Closing the road-side end of a wheel motor, this piece carries a 12 × 28 × 8 mm ball bearing; 6,000 a year, in road spray. From the end of the motor's shell (58 mm bore), the bearing reaches from 0.5 mm outside to 7.5 mm inside, and the coils come within 9 mm at a radius of 23 mm and fall back toward the axis, to 10.6 mm at a radius of 17 mm. A tyre retainer is screwed on with six M3 screws on a 42 mm circle; its plate lies 1.5 mm outside the shell's end, and its 27.4 mm spigot shuts the bearing in. The tyre's driving dogs leave 59.8 mm of diameter free. In a 3 g shock the bearing passes on about 0.8 kN.

Aluminium 6061-T6, turned from bar in two chuckings and then drilled and tapped, gives the two fits that matter here: shell and bearing.

The spigot is 58.05 mm for a light press into the 58 mm bore, and a 59.4 mm flange, 1.5 mm thick, stops it on the shell's end while clearing the dogs by 0.2 mm a side. The bearing seat is 27.98 mm, also a press fit. A rise of 60 K can use up that 0.02 mm, as aluminium outgrows the steel ring, so the ring is pressed in with retaining compound good to 175 °C. It ends at a shoulder 1.5 mm thick, so the bearing is held between shoulder and retainer.

The disc is 9 mm thick because the screws need it: 6 mm of thread and the drill's point go 7.75 mm deep, which leaves 1.25 mm closed toward the motor. Only the hub round the bearing goes 1.5 mm deeper, where the coils have fallen back and stay 1.6 mm off it. The web itself stays 1.5 mm off the coils.

The part in CadQuery (millimetres):

```python
"""Outer cap. z runs along the motor's axis, outward; the motor's shell (CAN) ends at z = CAN_END."""

import math
import cadquery as cq

CAP_TAP = 6
OUTER_BEARING = (12, 17.1, 28, 8)
OUTER_BEARING_Z = 50.5
CAN_BORE = 58
CAN_END = 58
CAP_FIT = 0.05
CAP_FACE = 59.5
OUTER_SEAT_FIT = 0.02
RETAINER_SCREWS = 6
RETAINER_PCD = 42


def turned(*profile):
    """A body of revolution about z from (radius, z)."""
    return cq.Workplane("XZ").polyline(profile).close().revolve(360, (0, 0, 0), (0, 1, 0))


def tapped(thread, pitch, depth):
    """A blind tapped hole along -z, with its run-out and the drill's point."""
    core, drilled = (thread - pitch) / 2, depth + 2 * pitch
    return turned((0, 1), (thread / 2, 1), (thread / 2, -depth), (core, -depth), (core, -drilled), (0, -drilled - 0.6 * core))


def cap_profile(face, flange_d, flange, web, back, seat_d, seat):
    """The outside and the bore of an end cap, each from its outer face at z = face to the back of its hub."""
    way, spigot, bore = math.copysign(1, back), (CAN_BORE + CAP_FIT) / 2, seat_d / 2
    outside = [(flange_d / 2, 0), (flange_d / 2, flange), (spigot, flange), (spigot, web - way * 0.4), (spigot - 0.4, web), (bore + 4, web), (bore + 3, back)]
    inside = [(bore + 0.4, 0), (bore, way * 0.4), (bore, seat), (bore - 2, seat), (bore - 2, back)]
    return [[(r, face + z) for r, z in side] for side in (outside, inside)]


OUTER_CAP = cap_profile(CAP_FACE, 59.4, CAN_END - CAP_FACE, -9, -10.5, OUTER_BEARING[2] - OUTER_SEAT_FIT, OUTER_BEARING_Z - CAP_FACE)

retainer_hole = tapped(3, 0.5, CAP_TAP).translate((0, 0, CAP_FACE)).val()
retainer_holes = (
    cq.Workplane("XY")
    .polarArray(RETAINER_PCD / 2, 0, 360, RETAINER_SCREWS)
    .eachpoint(lambda loc: retainer_hole.moved(loc))
)

cap = turned(*OUTER_CAP[0], *OUTER_CAP[1][::-1]).cut(retainer_holes)

result = cap
```
